- Grips a welding torch at the end of a robot's torch arm, and returns a new torch to the same place and angle.
- Datum: tool-face centre; z outward, y toward the torch (mm).
- Torch: 36 mm cylinder parallel to z at y 126, gripped from z 24 to 54. A 38 mm collar below z 24 must bear on the part. A 5 mm key on its −x side sets its angle.
- Torch arm: 10 thick, x −5 to 5, ending at y 90. The part meets its −x face.
- On that face: M5 screws at (y, z) = (75, 56) and (62, 61); 5 mm dowel places at (60, 47) and (84, 64).
- Load: up to 3 kg. Weight and 625°/s about the z axis make about 75 N.
- Heat and spatter; torches are changed with a hexagon key.
- 1,500 a year.

A torch that comes back to the same place needs a bore, a face and a key; friction alone would not set its angle. I cast the clamp in A356 in a gravity die and machine only its seats and holes.

The ring is closed, not split. Its 36 mm bore locates the torch, the milled face at z 24 takes the collar, and a broached keyway sets the bent neck's direction. An M8 set screw opposite the keyway presses the torch against that side. A second thread, M5, takes a locking screw.

The bore's lead-in is only 0.2 mm, so that the collar bears. It opens the face to 36.4 mm, and the collar's edge, broken by 0.4 mm, leaves it flat only to 37.2 mm. They meet on a ring 0.4 mm wide. A lead-in of 0.5 mm would open the face to 37 mm and leave a ring 0.1 mm wide, which the spread of either edge can use up, so that a new torch would sit deeper.

Beside the ring a tongue 12 mm thick lies against the arm. Two dowels locate it and two M5 screws in full-depth threads hold it, so the whole clamp can come off and return without new teaching.

The die parts at z 49, with 2° draft both ways. The block is about 60 mm wide, which leaves some 9 mm of metal behind the keyway. It is tumbled and left bare.

The part in build123d (millimetres):

```python
"""Torch clamp."""

import math
from collections import namedtuple
from build123d import *

DRAFT = 2
STOCK = 2.5  # sets how high a facing cut reaches; the machined faces of this casting carry 1.5, which draft brings down to 0.8 at the tongue's top
LEAD = 0.2  # lead-in of the bore; small, so that the torch's collar bears on the face round it
PITCH = {3: 0.5, 4: 0.7, 5: 0.8, 6: 1, 8: 1.25, 10: 1.5, 12: 1.75}
DOWEL, DOWEL_LENGTH, DOWEL_PROUD = 5, 10, 4  # ISO 2338
DOWEL_HOLE = DOWEL_LENGTH - DOWEL_PROUD + 1
NOTCH = 2  # a slot's usual width; this part has none
TORCH_OUT = 126
TORCH_D = 36
CLAMP_FROM, CLAMP_TO = 24, 54
TORCH_ARM_T = 10
WAYS = {sign + axis: tuple(int(sign + "1") * (axis == a) for a in "XYZ") for sign in "+-" for axis in "XYZ"}
WAYS["/X"] = (-0.8, 0, 0.6)  # a slanted way, unused here
PLANES = {"X": Plane.YZ, "Y": Plane.ZX, "Z": Plane.XY}
Flat = namedtuple("Flat", "way at size rise keep", defaults=(STOCK + 1, 0))  # size: a diameter, or width, height and corner radius; keep: a boss in it
Seat = namedtuple("Seat", "way at d depth cored", defaults=(0,))  # a bore with a lead-in; cored: the smaller hole made first, which is not drawn
Reamed = namedtuple("Reamed", "way spots d depth sink", defaults=(None,))  # blind, H7
Taps = namedtuple("Taps", "way spots d depth drilled sink", defaults=(None, None))
Slot = namedtuple("Slot", "way at angle length d depth", defaults=(NOTCH, 1.5))  # about its middle
DowelSlot = namedtuple("DowelSlot", Slot._fields)  # its width is H7


def drill_depth(taps):
    return taps.drilled or taps.depth + 3 * PITCH[taps.d]


def facing(way, at):
    """The place at a point whose z looks along way."""
    return Plane(origin=at, x_dir=PLANES[way[1]].x_dir, z_dir=WAYS[way]).location


def level(axis, at, points):
    """Points of a plan, given on the next two axes, at one place along an axis."""
    return [tuple(PLANES[axis].offset(at).from_local_coords(p)) for p in points]


def oblong(u0, u1, v0, v1, radius):
    return [(u0, v0, radius), (u1, v0, radius), (u1, v1, radius), (u0, v1, radius)]


def both_sides(half):
    """An outline that is symmetric about its second axis, from its plus half."""
    return half + [(-u, v, r) for u, v, r in reversed(half)]


def outline(points, way="+Z", at=0):
    """A face through corners (u, v, radius), at a place along an axis, that looks along way."""
    bends = []
    for k, (u, v, radius) in enumerate(points):
        corner = Vector(u, v)
        a, b = ((Vector(*points[j % len(points)][:2]) - corner).normalized() for j in (k - 1, k + 1))
        half = math.radians(a.get_angle(b)) / 2
        if radius:
            bends.append([corner + a * (radius / math.tan(half)), corner + (a + b).normalized() * (radius / math.sin(half) - radius), corner + b * (radius / math.tan(half))])
        else:
            bends.append([corner])
    edges = []
    for before, bend in zip(bends[-1:] + bends, bends):
        edges += [Edge.make_line(before[-1], bend[0])] + ([Edge.make_three_point_arc(*bend)] if bend[1:] else [])
    face = PLANES[way[1]].offset(at) * Face(Wire(edges))
    return face if face.normal_at().dot(Vector(WAYS[way])) > 0 else -face


def drafted(points, axis, start, end, edge=0, draft=DRAFT):
    """A prism along an axis that narrows from start to end, where its edge is rounded."""
    way = ("+" if end > start else "-") + axis
    with BuildPart() as prism:
        extrude(outline(points, way, start), abs(end - start), taper=draft)
        if edge:
            fillet(prism.faces().sort_by(Axis((0, 0, 0), WAYS[way]))[-1].edges(), edge)
    return prism.part


def spun(points, way="+Z", at=(0, 0, 0)):
    """A body of revolution through corners (r, z) or (r, z, radius)."""
    with BuildPart() as body:
        revolve(Plane.XZ * outline([(*p, 0)[:3] for p in points]), Axis.Z)
    return facing(way, at) * body.part


def cutter(feature):
    """What a feature takes away, about its own axis."""
    if isinstance(feature, Flat):
        if isinstance(feature.size, tuple):
            w, h, radius = feature.size
            return drafted(oblong(-w / 2, w / 2, -h / 2, h / 2, radius), "Z", 0, feature.rise, draft=0)
        return spun(oblong(feature.keep / 2, feature.size / 2, 0, feature.rise, 0))
    r, depth = feature.d / 2, feature.depth
    if isinstance(feature, (Slot, DowelSlot)):
        with BuildPart() as slot:
            with BuildSketch():
                SlotCenterToCenter(feature.length, feature.d, rotation=feature.angle)
            extrude(amount=-depth)
        return slot.part
    if isinstance(feature, Seat):
        return spun([(0, 0), (r + LEAD, 0), (r, -LEAD), (r, -depth), (0, -depth)])
    mouth = [(0, 0), (r, 0)]
    if feature.sink:
        wide, deep = feature.sink
        mouth = [(0, 0), (wide / 2, 0), (wide / 2, -deep), (r, -deep)]
    floor = [(r, -depth), (0, -depth)]
    if isinstance(feature, Taps) and drill_depth(feature) > depth:
        core = r - PITCH[feature.d] / 2
        floor = [(r, -depth), (core, -depth), (core, -drill_depth(feature)), (0, -drill_depth(feature))]
    return spun(mouth + floor)


def machine(features):
    """Cuts features into the part that is being built."""
    for feature in features:
        tool = cutter(feature)
        spots = [feature.at] if isinstance(feature, (Flat, Seat, Slot, DowelSlot)) else feature.spots
        with Locations(*[facing(feature.way, spot) for spot in spots]):
            add(tool, mode=Mode.SUBTRACT)


TONGUE_SCREWS = [(75, 56), (62, 61)]
TONGUE_DOWELS = [(60, 47), (84, 64)]  # blind
TORCH_KEY = (TORCH_D, 5, CLAMP_FROM, CLAMP_TO)  # opposite the set screw; it clocks the bent neck
CLAMP_PARTING, CLAMP_SIDE, CLAMP_BACK, CLAMP_MIDDLE = 49, 30, 93, (CLAMP_FROM + CLAMP_TO) / 2
CLAMP_CUTS = [
    Flat("-Z", (0, TORCH_OUT, CLAMP_FROM), 90),
    Seat("-Z", (0, TORCH_OUT, CLAMP_FROM), TORCH_D, 31, 28),
    Flat("+X", (-TORCH_ARM_T / 2, 67, 57), (50, 60, 10)),
    Taps("+X", level("X", -TORCH_ARM_T / 2, TONGUE_SCREWS), 5, 13, 13),
    Reamed("+X", level("X", -TORCH_ARM_T / 2, TONGUE_DOWELS), DOWEL, DOWEL_HOLE),
    Taps("+X", [(CLAMP_SIDE, TORCH_OUT, CLAMP_MIDDLE)], 8, 14, 14, (14, 3)),
]
LOCK_TAP = Taps("-Y", [(10, CLAMP_BACK, 32)], 5, 21, 21)  # a second screw on the torch's body


def clamp_body():
    block = both_sides([(19, CLAMP_BACK, 3), (CLAMP_SIDE, 112, 3), (CLAMP_SIDE, 148, 3), (16, 160, 3)])
    tongue = oblong(-TORCH_ARM_T / 2 - 12, 1.5 - TORCH_ARM_T / 2, 53, 98, 3)
    with BuildPart() as body:
        for plan, ends in ((block, (CLAMP_FROM - 1.5, CLAMP_TO)), (tongue, (41, 70))):
            for end in ends:
                add(drafted(plan, "Z", CLAMP_PARTING, end, 1.5))
    return body.part


def keyway(bore, width, start, end):
    """Cuts a DIN 6885 keyway toward +x."""
    with Locations((0, 0, start)):
        Box(keyway_top(bore, width), width, end - start, align=(Align.MIN, Align.CENTER, Align.MIN), mode=Mode.SUBTRACT)


def keyway_top(bore, width):
    return bore / 2 + {2: 1, 3: 1.4, 5: 2.3}[width]


with BuildPart() as clamp:
    add(clamp_body())
    machine([*CLAMP_CUTS, LOCK_TAP])
    with Locations(Pos(0, TORCH_OUT) * Rot(0, 0, 180)):
        keyway(*TORCH_KEY)

result = clamp.part
```
